A left crank has two plates on a flanged shaft; this is the one behind the flange.

Origin on the shaft's axis, x towards the crank pin, y up with the crank level. The 60 mm shaft passes through. Six M10 screws on a 40 mm radius, the first at 30°, come through the flange and end in your plate. A 10 mm dowel at x 40 clocks it. The 40 mm pin is at x 164, with a 70 mm spacer round it.

A striker 10 mm thick sits on the lower edge on two M6 screws, 36 mm apart. At 107.5° below level it must lie flat on an upright buffer, 60 mm beyond the axis and centred 81 mm below it. A sensor 12 mm above the axis, on that same side, must see a rim of 55 mm radius from 72° to 107° down, and nothing outside 50 mm radius while the crank stands higher.

Torque up to 2590 Nm, rod 23 kN. 120 a year.

One outline has to be crank arm, stop and switching cam. The arm runs from a 55 mm hub radius to 48 mm round the pin. On the lower side I cut a flat 50 mm from the axis, slanted by 17.5°, the angle by which the crank passes the vertical at the stop. The striker on it then meets the buffer with its whole face. The same cut ends the 55 mm rim where the sensor must let go; behind the hub the radius drops to 50 mm. Round the pin the cut spares only the spacer's 35 mm radius, so the wall on that side is 15 mm. The inner corners beside the pin have 6 mm radii.

The plate is 20 mm S355, laser-cut, then bored and tapped. The thickness gives the M10 threads their length and room for M6 threads in the edge. Those tapped holes are the weak spot: I estimate 270 MPa there at 2590 Nm, still to be tested. The dowel hole is blind, 12 mm deep, and reamed together with the shaft's flange, so plate and shaft stay a pair.

CAD program (build123d, mm):

```python
"""Crank back plate left. Drawn in its place along the shaft: z runs towards the flange, and the plate lies from 157 to 177."""

import math
from build123d import *

AXIS_Z = 229
CRANK_R = 164
TRIP_ANGLE = -107  # where its sensor trips a crank's drive and brake
STOP_ANGLE = -107.5  # where a crank meets its buffer
BUFFER_Z = 148
SENSOR_Z = AXIS_Z + 12
CRANK_T, CRANK_BACK = 20, 157
HUB_R, TIP_R, HUB_BOLT_R = 55, 48, 40
HUB_BOLTS = [(HUB_BOLT_R * math.cos(math.radians(a)), HUB_BOLT_R * math.sin(math.radians(a))) for a in range(30, 360, 60)]
CAM_R, CAM_ANGLE = 50, 60  # the reference sensor is on from -72 down to the trip angle
STRIKER_SCREWS = [(-18, 0), (18, 0)]
FLANK_FILLET = 6
SHAFT_D = 60
SHAFT_FILLET = 2.5
DOWEL_D = 10
DOWEL_SEAT = 12
PIN_D = 40
SPACER_D = 70


def sin(angle):
    return math.sin(math.radians(angle))


def cos(angle):
    return math.cos(math.radians(angle))


def tan(angle):
    return math.tan(math.radians(angle))


def outline(points, mode=Mode.ADD):
    """Adds a polygon to the sketch; a point (x, y, r) is a corner rounded by r."""
    corners = [Vector(p[0], p[1]) for p in points]
    runs = []
    for k, (point, corner) in enumerate(zip(points, corners)):
        if len(point) == 2:
            runs.append([corner])
            continue
        back, on = ((corners[(k + step) % len(corners)] - corner).normalized() for step in (-1, 1))
        half = back.get_angle(on) / 2
        reach, bulge = point[2] / tan(half), point[2] / sin(half) - point[2]
        runs.append([corner + back * reach, corner + (back + on).normalized() * bulge, corner + on * reach])
    edges = [Edge.make_three_point_arc(*run) for run in runs if len(run) == 3]
    edges += [Edge.make_line(a[-1], b[0]) for a, b in zip(runs, runs[1:] + runs[:1]) if (a[-1] - b[0]).length > 1e-6]
    face = Face(Wire(edges))
    add(face if face.normal_at().Z > 0 else -face, mode=mode)


def circles(points, d):
    with Locations(*points):
        Circle(d / 2, mode=Mode.SUBTRACT)


def blind(plane, d, depth, drill=None, drill_depth=0):
    """A hole from the plane's origin down its -z; a tapped one runs on as its core hole and ends in the drill's point."""
    core, end = (drill or d) / 2, drill_depth or depth
    step = [(d / 2, -depth)] * bool(drill) + [(core, -depth)] * bool(drill)
    section = [(0, 0), (d / 2, 0), *step, (core, -end), (0, -end - core * tan(20))]
    face = Face(Wire.make_polygon([plane.from_local_coords((r, 0, z)) for r, z in section]))
    revolve(face, Axis(plane.origin, plane.z_dir), mode=Mode.SUBTRACT)


def turned(profile, axis=Axis.Z, mode=Mode.ADD):
    """Revolves a profile of (radius, place along the axis), with optional corner radii."""
    plane = Plane(axis.position, z_dir=axis.direction)
    with BuildSketch(Plane(plane.origin, x_dir=plane.x_dir, z_dir=-plane.y_dir), mode=Mode.PRIVATE) as section:
        outline(profile)
    revolve(section.sketch.faces(), axis, mode=mode)


FLANGE_Z = (CRANK_BACK + CRANK_T, CRANK_BACK + 2 * CRANK_T)
TAPS = {6: (5, 13, 17), 14: (12, 28, 35), 16: (14, 32, 39)}  # core hole, depth of the thread, depth of the hole
CRANK_TAPER = math.degrees(math.asin((HUB_R - TIP_R) / CRANK_R))
FLANK_SLANT = -90 - STOP_ANGLE  # the striker meets the buffer flat


def top_face(z):
    return Plane.XY.offset(z)


def centre_thread(plane, d):
    core, thread, depth = TAPS[d]
    blind(plane, d, thread, core, depth)


def crank_sketch():
    Circle(HUB_R)
    with Locations((CRANK_R, 0)):
        Circle(TIP_R)
    hub, tip = (HUB_R * sin(CRANK_TAPER), HUB_R * cos(CRANK_TAPER)), (CRANK_R + TIP_R * sin(CRANK_TAPER), TIP_R * cos(CRANK_TAPER))
    outline([(hub[0], -hub[1]), (tip[0], -tip[1]), tip, hub])
    circles([(CRANK_R, 0)], PIN_D)


def mouth(x, z, d, way=1, edge=1):
    """Lead-in chamfer of a bore along z, on a face that looks that way."""
    turned([(0, z), (d / 2 + edge, z), (d / 2, z - way * edge), (0, z - way * edge)], Axis((x, 0, 0), (0, 0, 1)), Mode.SUBTRACT)


def striker_seat(side):
    """Where the striker lies on the flank of a right or left crank; z points to the buffer."""
    along, out = Vector(cos(FLANK_SLANT), -side * sin(FLANK_SLANT)), Vector(sin(FLANK_SLANT), side * cos(FLANK_SLANT))
    return Plane(along * (AXIS_Z - BUFFER_Z) + out * CAM_R + Vector(0, 0, CRANK_BACK + CRANK_T / 2), x_dir=along, z_dir=out)


def flank_relief():
    """What is cut from the lower flank of a back plate. It ends the sensor's cam, and gives the buffer its room and its stroke"""
    cam_end = AXIS_Z - SENSOR_Z - HUB_R * sin(TRIP_ANGLE - STOP_ANGLE)
    with BuildSketch(mode=Mode.PRIVATE) as relief:
        with Locations(Rot(0, 0, -FLANK_SLANT) * Pos(cam_end, CAM_R)):
            Rectangle(2 * CRANK_R, CRANK_R, align=Align.MIN)
        circles([(CRANK_R, 0)], SPACER_D)
        fillet(relief.vertices().sort_by_distance((CRANK_R, 0))[:2], FLANK_FILLET)
    return relief.sketch


def make_crank_back_plate():
    """Of a right crank."""
    relief = flank_relief()
    with BuildPart() as plate:
        with BuildSketch(top_face(CRANK_BACK)) as plan:
            crank_sketch()
            outline([(0, 0), (-HUB_R - 1, (HUB_R + 1) * tan(CAM_ANGLE)), (-HUB_R - 1, -(HUB_R + 1) * tan(CAM_ANGLE))], Mode.SUBTRACT)
            Circle(CAM_R)
            add(relief, mode=Mode.SUBTRACT)
            fillet(plan.vertices().sort_by(Axis.X)[-1], FLANK_FILLET)
            circles([(0, 0)], SHAFT_D)
            circles(HUB_BOLTS, 10)
        extrude(amount=CRANK_T)
        for x, y in STRIKER_SCREWS:
            centre_thread(Plane(striker_seat(1).location * Pos(x, y)), 6)
        blind(Plane((HUB_BOLT_R, 0, FLANGE_Z[0])), DOWEL_D, DOWEL_SEAT)
        mouth(HUB_BOLT_R, FLANGE_Z[0], DOWEL_D, edge=0.5)
        mouth(0, FLANGE_Z[0], SHAFT_D, edge=SHAFT_FILLET)
        mouth(CRANK_R, FLANGE_Z[0], PIN_D)
    return plate.part


part = make_crank_back_plate()
plane = Plane.XZ

with BuildPart() as other:
    add(part.mirror(plane))

result = other.part
```
